A breaker's contacts are held shut by a toggle with a link on each side, and this is its upper one: it carries up to 180 N, and on a trip it must also fold the toggle, even if someone holds the handle. From the hip, with y toward the line end and z to the front, the link turns on a journal 4.5 mm in diameter and 1.7 mm long, the 3 mm knee pin that it must grip lies at (4.1, -13.4), and a fixed 3 mm pin at (14.4, -0.1) has to stop the toggle when shut. A trip moves the hip by (2.5, 3.6), and that fixed pin must then have turned the link 25°, which takes the knee past the hip to the other side; a spring on one flank and the cradle on the other leave 2.1 mm across, and 4,000 links are made a year.

One flat piece can do both jobs: a strut between hip and knee, and an ear that works against the fixed pin. Shut, the ear rests on the pin and stops the toggle. When a trip lifts the hip, the pin holds the ear back and turns the link by 25°, so the knee is thrown over without help from the handle.

The link is 1.5 mm steel, which leaves 0.2 mm of end play on the journal. The hip's bore is 4.6 mm, in an eye 9 mm across, and its bearing pressure is 180 / (4.5 x 1.5) = 27 MPa. The strut is 7 mm wide. Its weakest section is at the knee, where 180 / ((7 - 2.97) x 1.5) gives 30 MPa.

The outline and the hip's bore come from a blanking die. The knee's hole is drilled and reamed to 2.97 mm afterward, since a press fit on a 3 mm pin needs a closer size than the running fit at the hip. The link is zinc plated.

The part in build123d (millimetres):

```python
"""Upper toggle link. About the hip, with x toward the line end and y to the front. Its ear rests on the kicker pin; as a trip lifts the hip, the pin throws the knee over, even if the handle is held."""

from math import acos, atan2, cos, degrees, radians, sin, tan
from build123d import *

HIP = Vector(0, 45)
LEVER = Vector(0, 25.5)
CRADLE = Vector(17, 36)
UPPER_LINK_L = 14
LINK_EYE = 7
UPPER_LEAN = 17
MAIN_LEAN = 18.5
LEVER_W = 12
KICKER_R = 23
KICK = 25
MECH_T = 1.5
MECH_PIN = 3
MECH_SEAT = 2.97
HIP_BORE = 4.6
HIP_EYE = 9
CRADLE_TRIP = 13


def polar(r, angle):
    return Vector(r * cos(radians(angle)), r * sin(radians(angle)))


def heading(v):
    return degrees(atan2(v.Y, v.X))


def turned(v, angle):
    return Vector(v).rotate(Axis.Z, angle)


def cam_edge(first, last, before, after):
    """The ends of a straight edge that lies left of a pin of the main mechanism, as the pin goes from first to last."""
    along = heading(last - first)
    return [tuple(p + turned((more, MECH_PIN / 2), along))[:2] for p, more in ((first, -before), (last, after))]


def outline(points, plane=Plane.XY):
    """A sketch inside these corners; a third number is a corner's radius."""
    if sum(a[0] * b[1] - a[1] * b[0] for a, b in zip(points, points[1:] + points[:1])) < 0:
        points = points[::-1]
    corners, edges, ends = [Vector(*p[:2]) for p in points], [], []
    for k, (p, given) in enumerate(zip(corners, points)):
        if len(given) < 3:
            ends.append((p, p))
            continue
        u, v = (corners[k - 1] - p).normalized(), (corners[(k + 1) % len(corners)] - p).normalized()
        r, half = given[2], acos(u.dot(v)) / 2
        ends.append((p + u * (r / tan(half)), p + v * (r / tan(half))))
        edges.append(Edge.make_three_point_arc(ends[-1][0], p + (u + v).normalized() * (r / sin(half) - r), ends[-1][1]))
    edges += [Edge.make_line(a[1], b[0]) for a, b in zip(ends, ends[1:] + ends[:1]) if (a[1] - b[0]).length > 1e-6]
    face = Face(Wire(edges))
    return plane * (face if face.normal_at().Z > 0 else -face)


CUT = Mode.SUBTRACT
KNEE, KNEE_OFF = (HIP + polar(UPPER_LINK_L, s * UPPER_LEAN - 90) for s in (1, -1))
KICKER = LEVER + turned(((LEVER_W + MECH_PIN) / 2, KICKER_R), -MAIN_LEAN)  # this pin stops the handle and the toggle at ON, and the tripped cradle
HIP_TRIPPED = CRADLE + turned(HIP - CRADLE, -CRADLE_TRIP)

knee = KNEE - HIP
tip, crest = cam_edge(KICKER - HIP, turned(KICKER - HIP_TRIPPED, KICK), 2.5, 1.2)
with BuildPart() as link:
    with BuildSketch():
        SlotCenterPoint(knee / 2, knee, LINK_EYE)
        add(outline([(0, LINK_EYE / 2 - 0.3), (knee.X * 0.7, knee.Y * 0.7), (*tip, 1.2), (*crest, 1.5)]))
        Circle(HIP_EYE / 2)
        Circle(HIP_BORE / 2, mode=CUT)
        with Locations(knee):
            Circle(MECH_SEAT / 2, mode=CUT)
    extrude(amount=MECH_T)

result = link.part
```
